Under the right shoe of a walking exoskeleton lies a stiff plate that leads the frame's load to the floor. Please design it, for 100 sets a year; it should be light, because it swings at the end of the leg.

Datum: x forward from the ankle axis, y inward from the foot's centre line.

- The ankle bracket stands on it outside the shoe, from x = -66 to 36 and y = -96 to -60. Its M5 threads are at x = -46, -12 and 28, y = -78.
- Shoes are up to 115 mm wide and about 300 mm long, with the heel near x = -70.
- A heel cup is screwed on from above with M4 at (-54, ±22).
- Two binding flaps are screwed on from below with M4 at x = 56, 80 and 104, y = ±43.
- A rubber tread is bonded under the shoe area.

Loads: 1,000 N on the centre line, and 61 N m from the ankle about y. The wearer rolls off over the toes. Up to 10 mm of height is available.

All the load enters from one side, so the tab under the bracket decides the thickness. It is 102 mm wide. With 1,000 N acting 60 mm from the bracket's edge, 8 mm plate sees 60,000 / 1,088 = 55 MPa in bending, and the ankle's 61 N m adds about 28 MPa in twist. 7075 carries both easily. The tab's front corner has a 10 mm radius, because the twist passes there into the forefoot.

The outline is laser-cut: 300 mm long in the flat, 114 mm wide at the ball and narrower at the heel. From x = 165 the toe is rolled up 12° for roll-off. The 65 mm radius is eight times the thickness, which suits this hard alloy.

Seven pockets, milled 6 mm deep from below, save about 165 g. The tread covers them, and they stay at least 28 mm from the bracket and well away from the tab's front corner. The M4 holes are tapped through the full 8 mm, so they serve screws from either side.

CAD program (build123d, mm):

```python
"""Sole plate right."""

import math
from collections import namedtuple
from functools import cache
from build123d import *

NZ = (0, 0, -1)
BOTH = (-1, 1)
METRIC = {3: (0.5, 3.4, 6.5), 4: (0.7, 4.5, 8), 5: (0.8, 5.5, 9.5), 6: (1, 6.6, 11), 8: (1.25, 9, 15)}
LEAD_IN = 0.3
SINK = 0.5
CHEEK_OUT = 18
SOLE_T = 8
FOOT_Y = 78
HEEL_X = -72
BALL_X = 165
TOE_X = 228
TOE_LIFT = 12
SOLE_SCREWS = (-46, -12, 28)
HEEL_AT = -28
BINDING_X = 80
BINDING_SCREWS = [(x, 43) for x in (-24, 0, 24)]  # from below, so that nothing stands under the shoe
HEEL_SCREWS = [(-26, y) for y in (-22, 22)]


def closed(arcs):
    """The face inside arcs (start, middle, end) and corners (one point), joined by straight lines."""
    edges = []
    for arc, following in zip(arcs, arcs[1:] + arcs[:1]):
        if len(arc) == 3:
            edges.append(Edge.make_three_point_arc(*arc))
        if (arc[-1] - following[0]).length > 1e-5:
            edges.append(Edge.make_line(arc[-1], following[0]))
    face = Face(Wire(edges))
    return face if face.normal_at().Z > 0 else -face


def rounded(corners):
    """A polygon of corners (x, y) or (x, y, radius)."""
    points, arcs = [Vector(*c[:2]) for c in corners], []
    for k, corner in enumerate(corners):
        here, radius = points[k], corner[2] if len(corner) > 2 else 0
        a, b = (points[k - 1] - here).normalized(), (points[(k + 1) % len(points)] - here).normalized()
        half = math.acos(max(-1, min(1, a.dot(b)))) / 2
        run, rise = radius / math.tan(half), radius / math.sin(half) - radius
        arcs.append([here + a * run, here + (a + b).normalized() * rise, here + b * run] if radius else [here])
    return closed(arcs)


def box(x0, x1, y0, y1, radius=0):
    return rounded([(x0, y0, radius), (x1, y0, radius), (x1, y1, radius), (x0, y1, radius)])


def prism(sketch, axis, a, b):
    """A sketch drawn in (y, z), (x, z) or (x, y), from a to b along the axis x, y or z."""
    low, high = sorted((a, b))
    plane = {"x": Plane.YZ.offset(low), "y": Plane.XZ.offset(-high), "z": Plane.XY.offset(low)}[axis]
    return Solid.extrude(plane * sketch, plane.z_dir * (high - low))


def pad(sketch, axis, a, b, mode=Mode.ADD):
    add([prism(s, axis, a, b) for s in (sketch if isinstance(sketch, list) else [sketch])], mode=mode)


def pocket(sketch, axis, a, b):
    pad(sketch, axis, a, b, Mode.SUBTRACT)


Cut = namedtuple("Cut", "kind at way d depth blind head pitch to", defaults=(False, None, None, None))


def clear(at, way, m, depth, sunk=0):
    """A clearance hole for a screw, with a counterbore if it is sunk."""
    return Cut("drill", at, way, METRIC[m][1], depth, head=(METRIC[m][2], sunk) if sunk else None)


def tapped(at, way, m, depth, blind=False, pitch=None):
    return Cut("tap", at, way, m, depth, blind, pitch=pitch or METRIC[m][0])


def pilot(cut):
    """Diameter and depth of the drill that makes a hole, or goes ahead of its tap or reamer."""
    under, more = {"tap": (cut.pitch, 3 * (cut.pitch or 0)), "ream": (0.2 if cut.d < 13 else 0.5, 1)}.get(cut.kind, (0, 0))
    steps = 10 if cut.d < 13 else 2  # drill sizes in a millimetre
    return round((cut.d - under) * steps) / steps if under else cut.d, cut.depth + more * cut.blind


def cutter(cut):
    if cut.kind == "slit":
        a, b, way = Vector(cut.at), Vector(cut.to), Vector(cut.way)
        plane = Plane(a, x_dir=b - a, z_dir=way)
        return plane * prism(box(0, (b - a).length, -cut.d / 2, cut.d / 2), "z", 0, cut.depth)
    r, (core, deep) = cut.d / 2, pilot(cut)
    edge = {"ream": LEAD_IN, "seat": LEAD_IN, "sink": SINK}.get(cut.kind)
    mouth = [(r + edge, 0), (r, edge)] if edge else [(r, 0)]
    if cut.head:
        mouth = [(cut.head[0] / 2, 0), (cut.head[0] / 2, cut.head[1]), (r, cut.head[1])]
    end = [(0, cut.depth)]
    if cut.blind and cut.kind != "seat":
        end = [(core / 2, cut.depth), (core / 2, deep)] * (deep > cut.depth) + [(0, deep + 0.3 * core)]
    return Plane(cut.at, z_dir=cut.way) * Solid.revolve(Plane.XZ * rounded([(0, 0), *mouth, (r, cut.depth), *end]), 360, Axis.Z)


def holes(cuts):
    if cuts:
        add([cutter(c) for c in cuts], mode=Mode.SUBTRACT)


Sheet = namedtuple("Sheet", "t base behind ahead outline")


def k_factor(radius, t):
    return 0.38 if radius <= t else 0.43 if radius <= 3 * t else 0.5


def allowance(angle, radius, t):
    return math.radians(abs(angle)) * (radius + k_factor(radius, t) * t)


def pierced(outline, openings):
    return outline.cut(*openings).face() if openings else outline


def fold(sheet):
    """Adds a sheet with all its bends."""
    if not sheet.base:
        return pad(sheet.outline, "z", 0, sheet.t)
    between = lambda a, b: (sheet.outline & box(min(a, b), max(a, b), -999, 999)).faces()[0]
    solids = [prism(between(*sheet.base), "z", 0, sheet.t)]
    for way, x, folds in ((-1, sheet.base[0], sheet.behind), (1, sheet.base[1], sheet.ahead)):
        place = Location()
        for angle, radius, flat in folds:
            grown = way * allowance(angle, radius, sheet.t)
            span, centre = between(x, x + grown).bounding_box(), (x, 0, sheet.t + radius if angle > 0 else -radius)
            section = Plane.YZ.offset(x) * box(span.min.Y, span.max.Y, 0, sheet.t)
            solids.append(place * Solid.revolve(section, abs(angle), Axis(centre, (0, -way * angle, 0))))
            place = place * Pos(centre) * Rot(0, -way * angle, 0) * Pos(-x - grown, 0, -centre[2])
            solids.append(place * prism(between(x + grown, x + grown + way * flat), "z", 0, sheet.t))
            x += grown + way * flat
    add(solids[0].fuse(*solids[1:], tol=1e-4) if solids[1:] else solids[0])


SOLE_Y = 57
SOLE_EDGE = [(TOE_X, SOLE_Y, 46), (95, SOLE_Y, 200), (10, 44, 200), (HEEL_X, 44, 43)]
SOLE_TAB = [(-66, -26, 6), (-66, -FOOT_Y - CHEEK_OUT, 4), (36, -FOOT_Y - CHEEK_OUT, 4), (36, -SOLE_Y, 10), (TOE_X, -SOLE_Y, 46)]
TOE_R = 65
SOLE_POCKETS = [(-46, -2, -32, -14), (-64, -2, -9, 9), (-46, 160, 14, 32), (60, 160, -9, 9), (76, 160, -32, -14), (122, 160, -51, -37), (122, 160, 37, 51)]  # x from, to; y from, to
SOLE_POCKET_DEPTH, SOLE_POCKET_R = 6, 6  # the tread covers them; the plate stays solid where its tab leads the ankle's moment in


def sole(t, corners, radius, openings=()):
    toe = TOE_X - BALL_X - allowance(TOE_LIFT, radius, t)
    return Sheet(t, (HEEL_X - 5, BALL_X), (), [(TOE_LIFT, radius, toe)], pierced(rounded(corners), openings))


def sole_plate(hand):
    corners = [(x, hand * y, r) for x, y, r in SOLE_EDGE + [(HEEL_X, -14, 20)] + SOLE_TAB]
    return sole(SOLE_T, corners, TOE_R)


SOLE_CUTS = [*[tapped((x, y, SOLE_T), NZ, 4, SOLE_T) for x, y in [(BINDING_X + x, s * y) for x, y in BINDING_SCREWS for s in BOTH] + [(HEEL_AT + x, y) for x, y in HEEL_SCREWS]],
             *[clear((x, -FOOT_Y, SOLE_T), NZ, 5, SOLE_T) for x in SOLE_SCREWS]]


@cache
def make_sole_plate_right():
    with BuildPart() as piece:
        fold(sole_plate(1))
        pocket([box(*sides, SOLE_POCKET_R) for sides in SOLE_POCKETS], "z", 0, SOLE_POCKET_DEPTH)
        holes(SOLE_CUTS)
    return piece.part


result = make_sole_plate_right()
```
